Cover the valves, board and wires on a moving dosing head, so that gloved hands and splashes stay off them.

Datum: top of the head's arm, midway between the two front pillars; y rearward. Pillars 50 mm high with M3 threads in their tops stand at (±45, 0) and (±14, 49).

Under the cover, the valve assembly reaches 60 mm forward and 34 mm to each side. Its board rises to 26 mm, and plug and wires need 15 mm above that. A lead screw comes in from behind at 18 mm height and reaches y 32 when the head is parked; the wire loop leaves the same way.

The head passes through a frame that leaves 64 mm on each side of its middle. The shut lid leaves 58 mm above the arm, and there is 100 mm in front. The chamber must not reflect light. 200 a year, wiped with ethanol.

Lead screw and wires need the back, and the head comes up through the bottom, so the cover is a hood with a front, two sides and a top. It lifts straight off after four screws.

A plain hood doesn't keep fingers out from below: its foot is 60 mm wide inside on each side of the middle and the valve assembly 34 mm, which leaves a gap of 26 mm. So each side has an angle strip glued inside its foot, reaching 20 mm inward, with a notch 10 mm wide for the front pillar; that leaves 6 mm beside the valves.

It is 126 mm wide at the foot, which leaves 1 mm at each side in the frame. The top lies at 53 mm; with screw heads of 1.7 mm it stays below the lid's 58 mm. The front bows out by 4 to 6 mm and stands up to 70 mm ahead of the pillars, clear of the valve assembly.

A steel injection mould is hard to pay back at 200 a year. Cast polyurethane with 3 mm walls needs only a low-pressure mould. The sides lean in by 2 mm over 47 mm, so the casting draws from the mould without slides. The angle strips would catch on the mould's core, so they are cast separately and glued in before painting; with the notch at mid-length, one shape fits both sides. Top edges are rounded 5 mm for hands and cloths. Black paint keeps reflections down.

CAD program (CadQuery, mm):

```python
"""Head cover. The brief's datum lies at x 0, y 41, z 334 here."""

import cadquery as cq

FAR = 500
CLEAR = {2: 2.4, 3: 3.4, 4: 4.5}


def pair(*points):
    """The points, and their mirror images on the left."""
    return [(side * x, *rest) for side in (1, -1) for x, *rest in points]


COWL, COWL_REAR, COWL_WALL, COWL_SCREWS = ((340, 63, -23, 6), (387, 61, -16, 4)), 100, 3, pair((45, 41), (14, 90))
STRIP, NOTCH = (40, 116, 10), (50, 10)  # angle strips: inner edge, length, height; notches for the front pillars: outer end, width


def band(rows, inset=0, rear=FAR):
    """A body with a bowed front and flat sides."""
    sections = []
    for z, x, y, bow in rows:
        x, y = x - inset, y + inset
        sections.append(
            cq.Workplane("XY", origin=(0, 0, z))
            .moveTo(-x, y)
            .threePointArc((0, y - bow), (x, y))
            .lineTo(x, rear)
            .lineTo(-x, rear)
            .close()
            .val()
        )
    return cq.Workplane(obj=cq.Solid.makeLoft(sections, True))


def across(half, length, height):
    """A block across the foot, about the front pillars."""
    return cq.Workplane("XY", origin=(0, COWL_SCREWS[0][1], COWL[0][0])).box(2 * half, length, 2 * height)


# The angle strips, cast separately and glued in, are left standing in the cavity
lips = across(FAR, STRIP[1], COWL_WALL).cut(across(STRIP[0], FAR, FAR)).cut(across(*NOTCH, FAR))
legs = across(FAR, STRIP[1], STRIP[2]).cut(across(COWL[0][1] - 2 * COWL_WALL, FAR, FAR))
cavity = band(COWL, COWL_WALL).cut(
    cq.Workplane("XY", origin=(0, 0, COWL[1][0] - COWL_WALL))
    .box(FAR, 3 * FAR, FAR, centered=(True, True, False))
).cut(lips).cut(legs)
rear_trim = cq.Workplane("XY", origin=(0, COWL_REAR, 0)).box(FAR, FAR, FAR, centered=(True, False, False))
screw_holes = (
    cq.Workplane("XY", origin=(0, 0, COWL[1][0]))
    .pushPoints(COWL_SCREWS)
    .circle(CLEAR[3] / 2)
    .extrude(-COWL_WALL)
)

cover = (
    band(COWL, 0, COWL_REAR + 10)
    .edges()
    .filter(lambda e: e.Center().z > COWL[0][0] + 1 and e.Center().y < COWL_REAR)
    .fillet(5)
    .cut(cavity)
    .cut(rear_trim)
    .cut(screw_holes)
)

result = cover
```
